Each leg of a swimming robot is a pod that tilts about a level axis. This part carries that axis on the frame. Datum: the tilt axis, where it crosses the leg's middle plane.

- **Frame:** two discs, 5 mm thick and 8 mm apart, centred in height on the axis. Their Ø230 rim is 35 mm inboard. Two M4 bolts pass 47 mm inboard, 15 mm either side.
- **Servo horn:** Ø20, four M3 threads on Ø14, its face 56.7 mm to one side. It passes up to 3.2 N·m, and a knock on the paddle pushes it 86 N in or out along the pod, which tilts from 90° down to 70° up, and 30 N along the axis.
- **Idler link:** a flat plate against a face 1.3 mm to the same side, with two M3 screws 29 mm inboard, 4.5 mm above and below the axis.
- **Moving parts:** the pod sweeps a radius of 20.1 mm. Within the frame's height, a servo lead and its splice sweep up to 30 mm, between 15 and 25 mm to the horn side.

Fresh water, nearly neutral robot. We build 20 a year.

Three jobs meet in one piece: a tongue for the frame, a head against the rim, and an arm out to the horn. At 20 a year, and with pockets facing several ways, it is printed in PA12, which is hardly heavier than water.

The 8 mm tongue fills the gap between the discs, and both M4 bolts clamp it there. The head, 18 mm high like the frame, seats on the rim.

The arm has a pilot Ø20.4 and 2 mm deep, which centres the horn before its four screws go in. Behind it 4.8 mm remains. Stall torque there gives 3,200 / (4.8 × 18²/6) = 12 MPa. A knock bends the arm's slanting root, 7.4 mm thick, with about (86 × 12 + 30 × 27) / (18 × 7.4²/6) = 11 MPa while the pod is level: 6.3 from the 86 N and 4.9 from the 30 N. With the pod straight down, the 86 N acts upright and gives 86 × 28 / (7.4 × 18²/6) = 6 MPa instead of the 6.3. Near 45° it bends the root both ways, and the worst corner bears √(6.3² + 6²) + 4.9 = 14 MPa, about a third of PA12's strength. The part is printed on the arm's outer face, so the pilot looks up and comes out round.

The head's front stands 22.5 mm from the axis, clear of the pod. A hollow of 31 mm radius lets the lead swing past. Two 7 mm deep holes take threaded inserts for the link.

The part in OpenSCAD (millimetres):

```openscad
// Pod mount. A tongue between the discs, a head that seats on their rim, and the arm that takes the tilt servo's horn.

$fn = 96;
eps = 0.01;

M3_CLEAR = 3.4;
M4_CLEAR = 4.5;
HEAD_ROOM = 6.2;
INSERT_D = 4;
INSERT_HOLE = 7;
// chamfer at a seat's mouth; play on each side of what goes into a sintered seat
LEAD_IN = 0.4;
PRINT_PLAY = 0.2;
SERVO_DOWN = 26.7;
SERVO_UP = 10;
SERVO_COLLAR_H = 1.6;
SPLINE_H = 3.8;
HORN_D = 20;
HORN_WEB = 1.6;
HORN_PCD = 14;
SPLINE_TOP = SERVO_UP + SERVO_COLLAR_H + SPLINE_H;
HORN_FACE = SPLINE_TOP + HORN_WEB;
DISC_D = 230;
DISC_T = 5;
DISC_GAP = 8;
BOLT_R = 103;
BOLT_Y = 15;
PIVOT_R = 150;
POD_HALF = 13;
TILT_SEAT = -POD_HALF - SERVO_DOWN;
RIM_X = DISC_D / 2 - PIVOT_R;
MOUNT_FACE = -22.5;
MOUNT_H = 2 * DISC_T + DISC_GAP;
MOUNT_HUB_D = 24;
MOUNT_KNEE = -44;
MOUNT_HEEL = [-32, -45];
MOUNT_LEAVES = -32;  // where the head parts from the rim
// hollow in the head, in which the tilt servo's lead swings round the axis
RELIEF_R = 31;
RELIEF_Y = [-27, -11];
ARM_T = 4.8;
HORN_RECESS = 2;
ARM_IN = TILT_SEAT - HORN_FACE + HORN_RECESS;
ARM_OUT = TILT_SEAT - HORN_FACE - ARM_T;
TONGUE_IN = -57;
TONGUE_Y = [-42, 25];
LINK_Y = -1.3;
LINK_SCREW_X = -29;
LINK_SCREW_Z = 4.5;

// The upright plane at y, with x and z as its axes; it looks toward -y.
module side(y) {
    translate([0, y, 0]) rotate([90, 0, 0]) children();
}

module head() {
    linear_extrude(MOUNT_H, center = true)
        difference() {
            polygon([
                [MOUNT_FACE, LINK_Y],
                [RIM_X - 5, LINK_Y],
                [RIM_X - 5, MOUNT_LEAVES],
                MOUNT_HEEL,
                [MOUNT_HEEL[0] + MOUNT_HEEL[1] - ARM_OUT, ARM_OUT],
                [0, ARM_OUT],
                [0, ARM_IN],
                [MOUNT_FACE + MOUNT_KNEE - ARM_IN, ARM_IN],
                [MOUNT_FACE, MOUNT_KNEE]
            ]);
            translate([-PIVOT_R, 0]) circle(DISC_D / 2 + 0.1, $fn = 720);
        }
}

module tongue() {
    linear_extrude(DISC_GAP, center = true)
        polygon([
            [RIM_X + 2, TONGUE_Y[0]],
            [RIM_X + 2, LINK_Y],
            [RIM_X - 1, LINK_Y],
            [RIM_X - 4, TONGUE_Y[1]],
            [TONGUE_IN, TONGUE_Y[1]],
            [TONGUE_IN, TONGUE_Y[0] + RIM_X + 2 - TONGUE_IN]
        ]);
}

module horn_seat() {
    r = HORN_D / 2 + PRINT_PLAY;
    side(ARM_IN) {
        // pilot for the horn
        translate([0, 0, -eps]) cylinder(r = r, h = HORN_RECESS + eps);
        translate([0, 0, -eps]) cylinder(r1 = r + LEAD_IN + eps, r2 = r, h = LEAD_IN + eps);
    }
    side(ARM_OUT + ARM_T + 1) {
        cylinder(d = HEAD_ROOM, h = ARM_T + 1 + eps);
        for (a = [45 : 90 : 315])
            rotate(a) translate([HORN_PCD / 2, 0, 0])
                cylinder(d = M3_CLEAR, h = ARM_T + 1 + eps);
    }
}

difference() {
    union() {
        head();
        tongue();
        side(ARM_IN) cylinder(d = MOUNT_HUB_D, h = ARM_IN - ARM_OUT);
    }

    // way for the tilt servo's lead
    side(RELIEF_Y[1]) cylinder(r = RELIEF_R, h = RELIEF_Y[1] - RELIEF_Y[0], $fn = 240);

    horn_seat();

    for (y = [-BOLT_Y, BOLT_Y])
        translate([BOLT_R - PIVOT_R, y, 0])
            cylinder(d = M4_CLEAR, h = MOUNT_H + 2, center = true);

    side(LINK_Y)
        for (z = [-LINK_SCREW_Z, LINK_SCREW_Z])
            translate([LINK_SCREW_X, z, -eps])
                cylinder(d = INSERT_D, h = INSERT_HOLE + eps);
}
```
